This is the floor of a spraying drone's body, 1,000 a year. From its centre, nose toward -y, six arms at every 60 degrees from x each offer M4 threads 118 and 154 mm out, 23 mm either side. Leg feet take M4 at x ±82.5 and ±113.5, y ±60 and ±80. M3 screws hold posts 144.8 mm out at 30, 90 and 150 degrees, and a circuit board 47 mm out at 30, 150 and 270.

Grommets need 9 mm holes at (±89, 16), (±92, 42) and (±116, -43), aerials 6.5 mm at (±134, -41), and M16 glands sit at (±14, -14). The surrounding cover's inside wall is 169.8 mm out at the arms, 150.8 between them and 128.8 at the nose.

A rotor lifts 100 N, 700 mm out. A second plate, 32 mm above, shares this. On landing a leg pushes up 300 N, 137 mm outboard of its foot's centre. Expect damp and farm chemicals.

The arm's moment at its outer screws is 100 N x 546 mm = 55 N m. With two plates about 34 mm apart it becomes 1.6 kN in the plane of each, or 400 N a screw. On a 4 mm screw in 2 mm of plate that is 50 MPa in bearing, easy for 7075-T6.

Landing is harder on it: 300 N x 137 mm = 41 N m goes in through four screws and bends the sheet. That is the reason for the strong alloy, and this plate is still the part to watch after a hard touchdown.

Everything is a flat outline with round holes, so it is laser-cut and then anodised against damp and chemicals. The edge follows the cover 1.8 mm inside its wall, with 4 mm corners. Screw holes are 4.3 mm for M4 and 3.4 mm for M3, and the glands get 16.3 mm.

The part in build123d (millimetres):

```python
"""Lower plate."""

import math
from build123d import *

ARM_ANGLES = range(0, 360, 60)
LOBE_R, LOBE_HALF = 172, 26
BAY_R, BAY_HALF = 153, 25
NOSE_R, NOSE_HALF, NOSE_LOBE_HALF = 131, 29, 28  # the deeper bay in front, and the lobes' half width toward it
PLATE_T, PLATE_INSET = 2, 4
POST_ANGLES = (30, 90, 150)
POST_R = BAY_R - 8.2
HOSE_WAYS, LEAD_WAYS = [(89, 16), (92, 42), (-92, 42), (-89, 16)], [(116, -43), (-116, -43)]  # arms 1 to 4; compass and pump
GROMMET_HOLE = 9
AERIAL_AT = [(134, -41), (-134, -41)]
AERIAL_HOLE = 6.5
LEAD_AT = [(-14, -14), (14, -14)]
GLAND_D = 16
BOARD_HOLE_R, BOARD_HOLE_ANGLES = 47, (30, 150, 270)
ROOT_BOLTS = [(x, y) for x in (118, 154) for y in (-23, 23)]
LEG_X = 94
LEG_Y = 70
FLANGE_SCREWS = [(x, y) for x in (-11.5, 19.5) for y in (-10, 10)]


def sin(degrees):
    return math.sin(math.radians(degrees))


def cos(degrees):
    return math.cos(math.radians(degrees))


def polar(radius, angle, across=0):
    return radius * cos(angle) - across * sin(angle), radius * sin(angle) + across * cos(angle)


BOARD_HOLES = [polar(BOARD_HOLE_R, a) for a in BOARD_HOLE_ANGLES]


def outline(points, plane=Plane.XY, radius=0, grow=0):
    """A closed sketch through points, moved outward by grow, its corners rounded."""
    with BuildSketch(plane) as sketch:
        Polygon(*points, align=None)
        if grow:
            offset(amount=grow, kind=Kind.INTERSECTION)
        if radius:
            fillet(sketch.vertices(), radius)
    return sketch.sketch


def both_sides(points):
    return [*points, *[(-x, y) for x, y in reversed(points)]]


def star(lobe_r=LOBE_R):
    """The body's plan: a lobe at each arm, and a bay between each two."""
    corners = [polar(r, a + turn, s * half) for a in (-60, 0, 60) for r, turn, half in ((lobe_r, 0, LOBE_HALF), (BAY_R, 30, BAY_HALF)) for s in (-1, 1)]
    return both_sides([(NOSE_HALF, -NOSE_R), polar(lobe_r, -60, -NOSE_LOBE_HALF), *corners[1:-1]])


def centre_plate_sketch(lobe_r=LOBE_R):
    with BuildSketch() as plate:
        add(outline(star(lobe_r), radius=4, grow=-PLATE_INSET))
        with Locations([polar(x, a, y) for a in ARM_ANGLES for x, y in ROOT_BOLTS]):
            Circle(4.3 / 2, mode=Mode.SUBTRACT)
        with Locations([polar(POST_R, a) for a in POST_ANGLES]):
            Circle(3.4 / 2, mode=Mode.SUBTRACT)
    return plate.sketch


with BuildPart() as plate:
    with BuildSketch():
        add(centre_plate_sketch())
        leg_screws = [(sx * (LEG_X + x), sy * LEG_Y + y) for sx in (-1, 1) for sy in (-1, 1) for x, y in FLANGE_SCREWS]
        for places, d in ((BOARD_HOLES, 3.4), (leg_screws, 4.3), (HOSE_WAYS + LEAD_WAYS, GROMMET_HOLE), (AERIAL_AT, AERIAL_HOLE),
                          (LEAD_AT, GLAND_D + 0.3)):
            with Locations(places):
                Circle(d / 2, mode=Mode.SUBTRACT)
    extrude(amount=PLATE_T)

result = plate.part
```
